The earth contact of a 60 A connector joins a plug pin to a stranded wire. One goes into each of 20,000 connectors a year.

Depths are from the connector's mouth. The pin is 10 mm across, its end comes to 67, and one 0.2 thinner must still be gripped. The contact's tip belongs at 21. It lies in a guide 14.3 across at the tip, then from 76.8 in a 16.4 bore with a floor at 107.2, which takes a 55 N push. A step 4.75 outward from the contact's axis, from 105.3 back, keeps it from turning. A spring clip, 6 wide and 12.4 inside, goes round the front.

The wire is up to 21 mm² and enters through a 9.5 hole, 1.9 off centre towards the connector's middle. An M8 x 12 set screw at 96 comes from the outer side and drives a 6.5 wide plate on the strands. Stay below 2 A/mm².

Turning contact and terminal from one bar avoids a joint in the current path. Free-cutting C360 brass suits the drilling, tapping and slotting, and nickel plating keeps the surface sound. The terminal keeps the bar's own 15.875 diameter.

The front is a 13 mm tube. Two crossed saw cuts, 1 wide and 31 long, make four fingers. Near the mouth the bore is 9.5, so a 10 mm pin opens each finger by 0.25, and a 9.8 pin is still gripped. Behind that it widens to 10.2 and ends at 67.5, so the pin never bottoms.

A groove 6.4 wide and 0.3 deep keeps the clip in place. This is the thinnest section: π(6.2² − 4.75²) − 4 × 1.45 = 44 mm², or 1.4 A/mm².

The wire bore is 25 deep. Its offset leaves 5 mm of thread for the screw, but only 1.3 mm of brass opposite, so tightening torque must be limited. A flat 4.5 from the axis meets the step.

CAD program (OpenSCAD, mm):

```openscad
// Earth sleeve.

$fn = 96;
eps = 0.01;

EARTH = [10, 21];
TERMINAL_D = 15.875;  // 5/8 inch bar
TERMINAL_Z = 77;
TERMINAL_END = 107;
KEY_FLAT = 4.5;
KEY_Z = TERMINAL_END - 2;
SLEEVE_WALL = 1.5;
GRIP = 0.25;
RELIEF = 0.1;
BAND = 9;
BORE_END = 67.5;
SLIT = 1;
SLIT_LENGTH = 31;
GROOVE_Z = 2.5;
GROOVE_WIDTH = 6.4;
GROOVE_DEPTH = 0.3;
WIRE_D = 9.5;
WIRE_OFFSET = 1.9;
WIRE_DEPTH = 25;
TERMINAL_THREAD = 8;
TERMINAL_SCREW_Z = 96;

// A plain ring.
module band(r0, r1, z0, z1) {
    rotate_extrude()
        translate([r0, z0])
            square([r1 - r0, z1 - z0]);
}

// A slit contact tube, tighter at the mouth than the thinnest IEC 60309-2 pin, with a screw terminal behind.
module sleeve(pin, tip, bore_end) {
    r = pin / 2;
    outer = pin / 2 + SLEEVE_WALL;
    body = TERMINAL_D / 2;
    groove = tip + GROOVE_Z;

    difference() {
        rotate_extrude()
            polygon([
                [r + 0.5, tip], [outer - 0.4, tip], [outer, tip + 0.8],
                [outer, TERMINAL_Z], [body, TERMINAL_Z], [body, TERMINAL_END],
                [0, TERMINAL_END], [0, bore_end + 1],
                [r - GRIP, bore_end + 1], [r - GRIP, bore_end], [r + RELIEF, bore_end],
                [r + RELIEF, tip + BAND + 1], [r - GRIP, tip + BAND], [r - GRIP, tip + 1 + 2 * GRIP]
            ]);

        band(outer - GROOVE_DEPTH, outer + 1, groove, groove + GROOVE_WIDTH);

        translate([0, 0, tip - eps])
            linear_extrude(SLIT_LENGTH + eps) {
                square([TERMINAL_D, SLIT], center = true);
                square([SLIT, TERMINAL_D], center = true);
            }

        translate([KEY_FLAT, -TERMINAL_D / 2, KEY_Z])
            cube(TERMINAL_D);

        translate([-WIRE_OFFSET, 0, TERMINAL_END - WIRE_DEPTH])
            cylinder(d = WIRE_D, h = WIRE_DEPTH + eps);

        translate([0, 0, TERMINAL_SCREW_Z])
            rotate([90, 0, 90])
                cylinder(d = TERMINAL_THREAD, h = TERMINAL_D);
    }
}

sleeve(EARTH[0], EARTH[1], BORE_END);
```
